The sides of our tracked carrier's hull are 5 mm steel and need stiffening where the track arms bolt on, and beside the track drives. Design the upright stiffener that stands inside, against the side.

Heights are from the belly sheet's upper face. The deck's underside is at 378 mm. An arm's bolts pass the side at 17 and 101 mm, 65 mm to either side of the stiffener's middle. The arm brings in 3 kN, acting 150 mm outside the hull. A 20 mm motor cable runs along the hull with its centre at 275 mm, and its near face is 18 mm from the side. Some stiffeners also hold the end of a 6 x 30 mm flat bar, which lies under the deck and stops 16 mm from the side. Weld seams run along the hull's inner corners. Thinner leads pass above the motor cable and want tying up. The hull is damp and salty. We need 720 a year.

The arm's 3 kN at 150 mm is 0.45 kN m, and it enters low down, between the bolts. So the rib is deep there and shallow higher up: 35 mm from the belly to the upper bolts, then tapering to 16 mm at about 250 mm height. That leaves 2 mm to the motor cable and meets the end of the flat bar.

It is 8 mm plate, laser-cut and welded to the side. With a 100 mm strip of the side working as its flange, the foot sees about 135 N/mm² under the full moment. The slim neck has only a third of the moment left but far less depth, so I use S355 throughout.

The two bends in the inner edge have 50 mm radii, to avoid a notch. The outer corners are cut off by 8 mm at the foot and 6 mm at the head to clear the weld seams. A 6 mm hole in the neck takes a cable tie. Zinc-rich primer and powder go on after welding.

The model, in CadQuery:

```python
"""Hull rib.

z is the height above the ground: the belly sheet's upper face, the brief's zero, is at z = 133.
The hull side's inner face is at x = 0, and the rib stands inward from it, toward -x.
"""

import cadquery as cq

FOOT_BOLTS = (130, 84)
FOOT_Z = 192
PAN_T = 3
DECK_T = 4
BELLY_Z = 130
DECK_Z = 515
HULL_TOP = DECK_Z - DECK_T
HULL_RIB_T = 8
HULL_RIB_W = (35, 16)

(foot, head), low, top = HULL_RIB_W, BELLY_Z + PAN_T, HULL_TOP
neck, knee = (-head, top - 130), (-foot, FOOT_Z + FOOT_BOLTS[1] / 2)

rib = (
    cq.Workplane("XZ")
    .polyline([(0, low + 8), (0, top - 6), (-6, top), (-head, top), neck, knee, (-foot, low), (-8, low)])  # its corners clear the hull's seams
    .close()
    .extrude(HULL_RIB_T / 2, both=True)
    .edges(
        cq.selectors.NearestToPointSelector((neck[0], 0, neck[1]))
        + cq.selectors.NearestToPointSelector((knee[0], 0, knee[1]))
    )
    .fillet(50)
)
tie_hole = cq.Workplane("XZ").center(-head / 2, top - 80).circle(6 / 2).extrude(HULL_RIB_T, both=True)  # for a cable tie

result = rib.cut(tie_hole)
```
